The roof of our hobbing machine's enclosure is one sheet of 58 kg, and a dust box stands on it. We want a beam under it, from the front top rail to the rear one, 1,546 mm apart. Both rails are 40 mm high, and the roof lies directly on them.

Take the beam's centre line and the front rail's rear face as datum. The roof has one M5 screw on the centre line, 773 mm back.

The dust box with its stand and ducts weighs 29 kg. One foot of the stand comes over the beam, 204 mm back. The stand is turned by 18°, so the foot's two M5 screws lie askew: one 151 mm back and 23 mm to the right, the other 256 mm back and 11 mm to the left. Count the whole box on this foot, and half the roof's weight on the beam. Two bars that carry cables end on its left side, 728 and 1,318 mm back, with 60 N each.

Quantity: 60 a year.

What sets the beam's width is the crooked foot. Its screws lie 23 mm to one side of the centre line and 11 mm to the other. A 40 mm wide tube reaches only 20 mm out and would miss the first, so I lay a 60 x 40 x 5 mm hollow section flat.

Its 40 mm height equals that of the rails, so the roof rests on all of them at one level.

Strength is ample. Half the roof gives 284 x 1,546 / 8 = 54,900 N mm, and the box 284 x 204 x 1,342 / 1,546 = 50,300 N mm. The cable bars give at most 34,800 N mm. Even with all these peaks added, 140,000 / 9,200 mm³ is 15 MPa.

Only three holes are needed, M5, tapped in the top: one for the roof and two for the foot. The 5 mm wall gives six turns where the roof sheet alone would give 2.5. The tube's flat top ends 20 mm out, so the foot's hole 23 mm out would start on the rounded corner, where the drill runs off. Before it is drilled, a flat is milled there with a 6 mm end mill, 1.8 mm deep from the top; that leaves four full turns. The beam is S235, sawn to 1,546 mm and welded in between the rails.

CAD program (build123d, mm):

```python
"""Roof beam, where it stands in the machine: x runs to the right, y to the rear, z up from the floor.

Its centre line lies at x = -460, the front rail's rear face at y = -628, its top at z = 2508.
"""

from functools import cache
from build123d import *

RIGHT = (1, 0, 0)
REAR = (0, 1, 0)
UP = (0, 0, 1)
BOTH = (-1, 1)
CUT = Mode.SUBTRACT
X0, X1, Y0, Y1, ROOF = -1530, 760, -690, 980, 2510  # outside of the enclosure
SHEET = 2  # guards and cabinet; the inside bend radius is one thickness
BED_TOP = 600


def at(point, way=UP, x=None):
    """A place whose z runs along way."""
    return Plane(point, x or (REAR if way[0] in BOTH else RIGHT), way).location


def span(half, middle=0):
    return middle - half, middle + half


def inset(pair, by):
    return pair[0] + by, pair[1] - by


def mid(pair):
    return (pair[0] + pair[1]) / 2


def block(xs, ys, zs, mode=Mode.ADD, r=0, along=Axis.Z):
    """A box between two values on each axis, its edges along one axis rounded by r."""
    with BuildPart(mode=Mode.PRIVATE) as box:
        with Locations((mid(xs), mid(ys), mid(zs))):
            Box(*(abs(b - a) for a, b in (xs, ys, zs)))
        if r:
            fillet(box.edges().filter_by(along), r)
    add(box.part, mode=mode)


def bores(holes):
    """Several holes at once, each (place, diameter, length) along the z of its place."""
    add([Solid.make_cylinder(d / 2, length, Plane(place)) for place, d, length in holes], mode=CUT)


def turned(profile, place=Location(), mode=Mode.ADD):
    """An outline of (radius, z), revolved about the z of place."""
    with BuildSketch(Plane(place * Plane.XZ.location), mode=Mode.PRIVATE) as half:
        Polygon(*profile, align=None)
    revolve(half.sketch, Axis(place), mode=mode)


def tube(xs, ys, zs, wall):
    """A length of rectangular hollow section, along its longest side."""
    sides = [xs, ys, zs]
    k = max(range(3), key=lambda i: sides[i][1] - sides[i][0])
    along = (Axis.X, Axis.Y, Axis.Z)[k]
    block(*sides, r=2 * wall, along=along)
    block(*(s if i == k else inset(s, wall) for i, s in enumerate(sides)), CUT, wall, along)


PITCH = {4: 0.7, 5: 0.8, 6: 1, 8: 1.25, 10: 1.5, 12: 1.75, 16: 2}
CLEARANCE = {4: 4.5, 5: 5.5, 6: 6.6, 8: 9, 10: 11, 12: 13.5, 16: 17.5}
COUNTERBORE = {4: 8, 5: 10, 6: 11, 8: 15, 10: 18, 12: 20, 16: 26}
CAP_HEAD = {4: (7, 3), 5: (8.5, 4), 6: (10, 5), 8: (13, 6), 10: (16, 8), 12: (18, 10), 16: (24, 14)}  # ISO 4762: diameter, key
BUTTON_HEAD = {4: (7.6, 2.5), 5: (9.5, 3), 6: (10.5, 4), 8: (14, 5)}  # ISO 7380


@cache
def make_screw(d, length, button):
    head, key = (BUTTON_HEAD if button else CAP_HEAD)[d]
    high = 0.55 * d if button else d
    crown = [(head / 2, 0.08 * d), (0.43 * head, 0.3 * d), (0.22 * head, high)] if button else [(head / 2, 0.9 * d), (head / 2 - 0.1 * d, d)]
    with BuildPart() as screw:
        turned([(0, -length), (0.4 * d, -length), (d / 2, 0.1 * d - length), (d / 2, 0), (head / 2, 0), *crown, (0, high)])
        with BuildSketch(Plane.XY.offset(high)):
            RegularPolygon(key / 2, 6, major_radius=False)
        extrude(amount=-0.55 * high, mode=CUT)
    return screw.part


class Screws:
    def __init__(self, d, length, grip, seats, sink=0, button=False, frame=Location()):
        self.d, self.length = d, length
        self.grip = grip  # from under the head to the tapped piece
        self.seats = seats  # under the heads, z pointing out
        self.sink = sink  # depth of the counterbore
        self.button, self.frame = button, frame

    def name(self):
        return f"{'ISO7380' if self.button else 'ISO4762'} M{self.d}x{self.length}"

    def piece(self):
        return f"{'Button' if self.button else 'Cap'} screw M{self.d}x{self.length}"

    def tapped(self):
        """The depth of its holes in the tapped piece."""
        return self.length - self.grip + 3 * PITCH[self.d]

    def placed(self, place):
        return Screws(self.d, self.length, self.grip, [place * seat for seat in self.seats], self.sink, self.button, self.frame)

    def copies(self):
        return [self.frame * seat * make_screw(self.d, self.length, self.button) for seat in self.seats]


def seats(way, xs, ys, zs):
    """Screw seats at every combination of the coordinates, each one number or several."""
    xs, ys, zs = (v if isinstance(v, (list, tuple)) else [v] for v in (xs, ys, zs))
    return [at((x, y, z), way) for x in xs for y in ys for z in zs]


def sheet_screws(places, grip=SHEET, d=5):
    """Button heads into tapped tube or sheet."""
    return Screws(d, next(n for n in (10, 16, 20, 30) if n >= grip + 1.2 * d), grip, places, button=True)


def clear(*patterns):
    bores([(seat * Pos(0, 0, -p.grip), CLEARANCE[p.d], p.grip) for p in patterns for seat in p.seats] + [(seat, COUNTERBORE[p.d], p.sink) for p in patterns if p.sink for seat in p.seats])


def tap(*patterns):
    bores([(seat * Pos(0, 0, -p.grip - p.tapped()), p.d, p.tapped()) for p in patterns for seat in p.seats])


class Fitting:
    def __init__(self, places, holes, grip=3):
        self.places, self.grip = places, grip
        self.holes = holes  # (x, y) of its screws

    def screws(self):
        return sheet_screws([p * Pos(x, y, self.grip) for p in self.places for x, y in self.holes], self.grip)

    def own(self):
        return Fitting([Location()], self.holes, self.grip).screws()

    def copies(self, piece):
        return [p * piece for p in self.places]


def pair(wide, y=0):
    return [(x, y) for x in span(wide / 2)]


FRAME_X, FRAME_Y, FRAME_Z = inset((X0, X1), SHEET), inset((Y0, Y1), SHEET), (410, ROOF - SHEET)
TUBE = 60
TUBE_NARROW = 40
TUBE_WALL = 5
LEFT_POSTS, RIGHT_POSTS = (FRAME_X[0], FRAME_X[0] + TUBE_NARROW), (FRAME_X[1] - TUBE_NARROW, FRAME_X[1])
BETWEEN_Y = inset(FRAME_Y, TUBE)
TOP_RAILS = (FRAME_Z[1] - TUBE_NARROW, FRAME_Z[1])
LOW_RAILS = (BED_TOP, BED_TOP + TUBE)
ROOF_BEAM = (-490, -430)
FRAME_SCREWS = Screws(10, 25, TUBE_WALL, seats(UP, (mid(LEFT_POSTS), mid(RIGHT_POSTS)), (-560, -200, 200, 480), BED_TOP + TUBE_WALL), TUBE - TUBE_WALL)  # on the lower wall, through a hole in the upper
EDGE_SCREW = 46
SIDE_LINES = inset((Y0, Y1), EDGE_SCREW)
ROOF_SCREWS = sheet_screws(seats(UP, (-1450, -640, 680), SIDE_LINES, ROOF) + seats(UP, (mid(LEFT_POSTS), mid(ROOF_BEAM), mid(RIGHT_POSTS)), mid(FRAME_Y), ROOF))


def frame_member(xs, ys, zs, *patterns):
    with BuildPart() as member:
        tube(xs, ys, zs, TUBE_WALL)
        if zs == LOW_RAILS:
            clear(FRAME_SCREWS)
        tap(*patterns)
    return member.part


DUST = Pos(-635, -483, 0) * Rot(0, 0, 18)  # frame of the dust box and its ducts, which stand askew
BOX_X = span(190)
STAND_FEET = Fitting([DUST * Pos(x, 0, ROOF) * Rot(0, 0, 90) for x in BOX_X], pair(110), 6)

CORNER_FLAT = (6, 1.8)  # end mill, and its depth from the beam's top


def make_roof_beam():
    d, deep = CORNER_FLAT
    corner = STAND_FEET.screws().seats[2]  # this screw of the foot comes on the tube's rounded corner
    with BuildPart() as beam:
        add(frame_member(ROOF_BEAM, BETWEEN_Y, TOP_RAILS, ROOF_SCREWS, STAND_FEET.screws()))
        bores([(corner * Pos(0, 0, -STAND_FEET.grip - SHEET - deep), d, deep + SHEET)])  # milled before the hole is drilled
    return beam.part


result = make_roof_beam()
```
